A pair of battery tongs is carried by a strap of rubber belting whose two ends are fixed to steel tabs. This part fixes one end, permanently.

Requirements:
- It joins belting 6 mm thick and 25 mm wide, lying outside, to a steel tab 3 mm thick. Both have a 6.5 mm hole on the same axis.
- The tab is flat for 9.5 mm from that axis.
- The strap pulls across the axis with about 200 N at full load, and 1.5 times that must hold.
- The belting must not work loose or pull off over the outer end, though it gives under pressure.
- Hands and sleeves brush the outside, so nothing sharp may stand there.
- Damp surroundings, with traces of acid.
- Each tool takes two, which makes 100,000 a year.

Belting gives, so the joint has to be tight and to spread its pressure. I make the grip 8.4 mm long for a 9 mm stack, which squeezes the belting by 0.6 mm and keeps it from working loose. The domed head is 15.5 mm wide, 2.5 times the 6.2 mm shank. That is about as far as one cold-heading run should spread the wire, and it covers the 6.5 mm hole by 4.5 mm all round.

The head goes on the soft side, and the hollow tail is rolled over on the steel, which can take the pressure of the curl. The curl is 9 mm across and fits on the flat of the tab. The hollow reaches only 1.2 mm into the tab, so the shank is solid where strap and tab shear it: 200 N over 30 mm² is under 7 MPa.

Soft C10C steel heads and rolls without cracking, and zinc plating protects it from damp. The dome's rim is rounded for hands and sleeves.

CAD program (CadQuery, mm):

```python
"""Strap rivet."""

import cadquery as cq

ARM_T = 3
HOLE_D = 6.5
RIVET_D = HOLE_D - 0.3
BORE_D = 4.6
BORE_CONE = 1.2
CURL_R = 0.3
EDGE_R = 0.3
RIM_H = 0.7
STRAP_HEAD_D, STRAP_HEAD_H = 15.5, 2.4
SQUEEZE = 0.6  # of the strap under a rivet's head
STRAP_T = 6
STRAP_GRIP = ARM_T + STRAP_T - SQUEEZE
head_d = STRAP_HEAD_D
head_h = STRAP_HEAD_H

wall, dome, grip = (RIVET_D - BORE_D) / 2, head_h - RIM_H, STRAP_GRIP
curl_x = RIVET_D / 2 + CURL_R
curl_outer = CURL_R + wall

result = (
    cq.Workplane("XZ")
    .moveTo(0, head_h)
    .radiusArc((head_d / 2, RIM_H), (head_d**2 / 4 + dome**2) / (2 * dome))
    .lineTo(head_d / 2, 0)
    .lineTo(RIVET_D / 2 + EDGE_R, 0)
    .radiusArc((RIVET_D / 2, -EDGE_R), -EDGE_R)
    .lineTo(RIVET_D / 2, -grip)
    .threePointArc((curl_x, -grip - CURL_R), (curl_x + CURL_R, -grip))
    .lineTo(curl_x + curl_outer, -grip)
    .threePointArc((curl_x, -grip - curl_outer), (BORE_D / 2, -grip))
    .lineTo(0, BORE_CONE - grip)
    .close()
    .revolve(360, (0, 0, 0), (0, 1, 0))
    .edges(cq.selectors.NearestToPointSelector((0, 0, RIM_H)))
    .fillet(EDGE_R)
)
```
